A cutting head hangs on two horizontal 16 mm rods and is shifted along them by up to 20 mm each way when a blade of another length is fitted. Then it must be locked. Two upright bars on the head's back do both; please design the bar.

Datum: the head's back face, at mid-height. The rods lie 12 mm behind it, at heights of ±120 mm. The head is 184 mm high and takes two M8 screws at ±72 mm. A carriage plate stands 27 mm behind the back face. Only the right head is shifted; there, the nearest fixed part along the rods is 34 mm from the bar's centre line. The left head has the same bars and stays in its place: a 5 mm limit-switch plate on the front of its carriage plate comes within 18 mm of a bar's centre line.

The drive shakes the head along the rods with up to 1,850 N at 50 Hz, shared by four rod seats. A fitter must be able to lock it from the front. We need 960 a year.

The bar is 24 mm deep, so the rods run through its middle and 3 mm stay free to the carriage plate. At 20 mm wide it keeps 4 mm from the fixed part after a full 20 mm shift. On the left head it stands 8 mm clear of the switch plate, so that head must not be shifted the full 20 mm.

Each end is slit, 2 mm wide, from the rod's bore outward, and an M6 screw draws it shut. Each seat must hold 1,850 / 4 = 460 N. With 5 kN of clamping and a friction of 0.15 on two sides it holds about 1,500 N. The screws sit at ±135.5 mm, beyond the head's top and bottom edges, so a key reaches them from the front. That makes the bar 288 mm long.

The M8 heads sink into counterbores 9 mm deep, clear of the carriage plate.

I mill it from 6061 and ream both bores in one set-up, before slitting, so that the head doesn't bind on the rods.

CAD program (FreeCAD, mm):

```python
"""Slide bar, alike for both heads. The right head slides 20 each way on the rods to suit the blade's length.
The origin is on the head's back face, at mid-height; x runs along the rods, y upright, and z back toward the carriage plate."""

import FreeCAD as App
import Part
from FreeCAD import Vector

X = Vector(1, 0, 0)
Z = Vector(0, 0, 1)
BOTH = (-1, 1)
CLEAR = {3: 3.4, 4: 4.5, 5: 5.5, 6: 6.6, 8: 9, 10: 11, 12: 13.5, 14: 15.5, 16: 17.5}


def pair(half, middle=0):
    return (middle - half, middle + half)


GUIDE_D = 16
GUIDE_Z = 120
BAR_T = 20
BAR_D = 24
BAR_L = 288
BAR_SCREWS = pair(72)
SLIT, PINCH_Z = 2, 135.5  # both ends are slit, and screws draw them shut on the rods


def block(xs, ys, zs):
    """A box between two values on each axis."""
    return Part.makeBox(abs(xs[1] - xs[0]), abs(ys[1] - ys[0]), abs(zs[1] - zs[0]),
                        Vector(min(xs), min(ys), min(zs)))


bar = block(pair(BAR_T / 2), pair(BAR_L / 2), (0, BAR_D))
for end in BOTH:
    bar = bar.cut(block(pair(BAR_T), (end * GUIDE_Z, end * BAR_L), pair(SLIT / 2, BAR_D / 2)))

# Reamed guide holes, with a small countersink on the +x face
sink = GUIDE_D + 1
sink_depth = (sink - GUIDE_D) / 2
for y in pair(GUIDE_Z):
    bar = bar.cut(Part.makeCylinder(GUIDE_D / 2, BAR_T, Vector(-BAR_T / 2, y, BAR_D / 2), X))
    bar = bar.cut(Part.makeCone(GUIDE_D / 2, sink / 2, sink_depth,
                                Vector(BAR_T / 2 - sink_depth, y, BAR_D / 2), X))

# Counterbored M8 screw holes
head_d, head_depth = 14, 9
for y in BAR_SCREWS:
    bar = bar.cut(Part.makeCylinder(CLEAR[8] / 2, BAR_D, Vector(0, y, 0), Z))
    bar = bar.cut(Part.makeCylinder(head_d / 2, head_depth, Vector(0, y, BAR_D - head_depth), Z))

# M6 pinch screws: tapped above the slit, clear below it
jaw = (BAR_D - SLIT) / 2
for y in pair(PINCH_Z):
    bar = bar.cut(Part.makeCylinder(6 / 2, jaw, Vector(0, y, BAR_D - jaw), Z))
    bar = bar.cut(Part.makeCylinder(CLEAR[6] / 2, jaw, Vector(0, y, 0), Z))

result = bar.removeSplitter()
Part.show(result)
```
